On a robot's turning head, a Ø55 sleeved cable harness crosses from the centre to the moving arm. It needs a support that holds it and shields its outer side.

Origin on the swing axis, z up from the mounting face:

- Mounting: two M8 threads at (−176, −112) and (−144, −124). Their mouths lie 5 mm below the mounting face, which is the foot of another bracket on the same screws.
- Harness: runs along +x at y −296, with its centreline at z 90.5. It must be held at x −199 and backed on its outer side from about x −160 to x −80.
- A cast boss 11 mm high starts at y −172 and covers x −129 to −85.
- Load: 100 N in any direction at the harness, for weight, acceleration and cable pull.
- Indoors, dusty, with splashes. No sharp edge may touch the sleeve.
- 600 a year.

One strip of 5 mm S235, laser-cut and bent three times, joins the screws to the harness. The foot lies flat under the two M8 screws. From y −150 the strip climbs, passing over the boss, to a shelf whose top is at z 63, exactly a sleeve's radius below the centreline.

At the outer edge the sheet turns up into a fin that backs the harness and reaches on to x −78, past the shelf's end.

To hold the harness I let a tongue, 26 mm wide and 24 long, stand out from the shelf at x −199. Two nylon ties go round tongue and sleeve together, so no clamp is needed. With straight sides, only friction would keep the ties from sliding off the tongue's free end under 100 N along x. From x −208 to the tip it therefore widens into a head that stands out 4 mm on each side. The 20 mm behind the head take two ties 7.6 mm wide, and the shelf's end stops them the other way. The ties are 1.6 mm thick and lean outward round the sleeve, so a step of only 2 mm with rounded edges would give them hardly any flat to bear on.

The worst section runs through the outer screw hole: the harness lies 172 mm out from it and 88 mm up, so in the worst direction 100 N × 193 mm on 59 × 5 mm gives about 79 MPa, well under the yield of 235 MPa. Powder coating covers the cut edges but does not blunt them, and the laser leaves them square where the sleeve crosses the ends of tongue and shelf and where the ties bend round the tongue. So all edges of tongue, shelf and fin are rounded to a radius of at least 1 mm on the flat blank, before bending and coating. The program leaves this rounding out.

CAD program (CadQuery, mm):

```python
"""Harness guard, drawn in the robot's frame: x and y from the swing axis, z from the floor, so that the mounting face lies at z = 305."""

import math
import cadquery as cq

SHEET, BEND_R = 5, 5
CLEAR = {3: 3.4, 4: 4.5, 5: 5.5, 6: 6.6, 8: 9, 10: 11, 12: 13.5, 16: 17.5, 20: 22}
RIM_Z = 300
POST_SCREWS = [(-176, -112), (-144, -124)]
TIE_BRIDGE = 26


def rounded(body, corners):
    """Fillets the edges whose middles lie at (x, y, z), each with its own radius."""
    for *middle, r in corners:
        body = body.edges(cq.selectors.NearestToPointSelector(tuple(middle))).fillet(r)
    return body


GUARD_X, GUARD_SHELF, GUARD_Y, GUARD_TIE = (-188, -120), 58, 328, (-199, -296)
GUARD_EAR = [GUARD_TIE[1] + way * (TIE_BRIDGE / 2 - 0.1) for way in (-1, 1)]
GUARD_HEAD_X, GUARD_HEAD_OUT = -208, 4  # the head that keeps the ties on the tongue: where it starts, and how far it stands out on each side
# All edges of tongue, shelf and fin are rounded to 1 mm or more on the flat blank; this is not drawn

base = RIM_Z + SHEET
shelf = base + GUARD_SHELF
fin_foot = base + 74
mid_x = sum(GUARD_X) / 2
lean = SHEET * math.tan(math.atan2(GUARD_SHELF, 240 - 150) / 2)

# The bent strip: corners (y, z) of its underside and its upper side, with the bend radii
under = [(-150, base, BEND_R + SHEET), (-240, shelf, BEND_R), (-GUARD_Y, shelf, BEND_R + SHEET)]
upper = [(-150 + lean, base + SHEET, BEND_R), (-240 + lean, shelf + SHEET, BEND_R + SHEET), (-GUARD_Y + SHEET, shelf + SHEET, BEND_R)]
profile = [
    (-98, base),
    *[(y, z) for y, z, _ in under],
    (-GUARD_Y, fin_foot),
    (-GUARD_Y + SHEET, fin_foot),
    *[(y, z) for y, z, _ in reversed(upper)],
    (-98, base + SHEET),
]
strip = (
    cq.Workplane("YZ", origin=(GUARD_X[0], 0, 0))
    .polyline(profile)
    .close()
    .extrude(GUARD_X[1] - GUARD_X[0])
)
strip = rounded(strip, [(mid_x, y, z, r) for y, z, r in under + upper])
strip = rounded(strip, [(x, -98, base + SHEET / 2, 4) for x in GUARD_X])

# The tongue for the ties
head = [GUARD_EAR[0] - GUARD_HEAD_OUT, GUARD_EAR[1] + GUARD_HEAD_OUT]
tongue = (
    cq.Workplane("XY", origin=(0, 0, shelf))
    .polyline([
        (GUARD_X[0], GUARD_EAR[0]),
        (GUARD_HEAD_X, GUARD_EAR[0]),
        (GUARD_HEAD_X, head[0]),
        (-212, head[0]),
        (-212, head[1]),
        (GUARD_HEAD_X, head[1]),
        (GUARD_HEAD_X, GUARD_EAR[1]),
        (GUARD_X[0], GUARD_EAR[1]),
    ])
    .close()
    .extrude(SHEET)
)
tongue = rounded(tongue, [(-212, y, shelf + SHEET / 2, 3) for y in head])

# The upright fin: corners (x, height, radius)
fin_corners = [
    (GUARD_X[1], 74, 0),
    (GUARD_X[0], 74, 0),
    (GUARD_X[0], 80, 4),
    (-160, 92, 0),
    (-160, 124, 14),
    (-118, 158, 8),
    (-78, 104, 6),
    (-78, 82, 4),
]
fin = (
    cq.Workplane("XZ", origin=(0, -GUARD_Y + SHEET, 0))
    .polyline([(x, base + z) for x, z, _ in fin_corners])
    .close()
    .extrude(SHEET)
)
fin = rounded(fin, [(x, -GUARD_Y + SHEET / 2, base + z, r) for x, z, r in fin_corners if r])

screw_holes = (
    cq.Workplane("XY", origin=(0, 0, base))
    .pushPoints(POST_SCREWS)
    .circle(CLEAR[8] / 2)
    .extrude(SHEET)
)

result = strip.union(tongue).union(fin).cut(screw_holes)
```
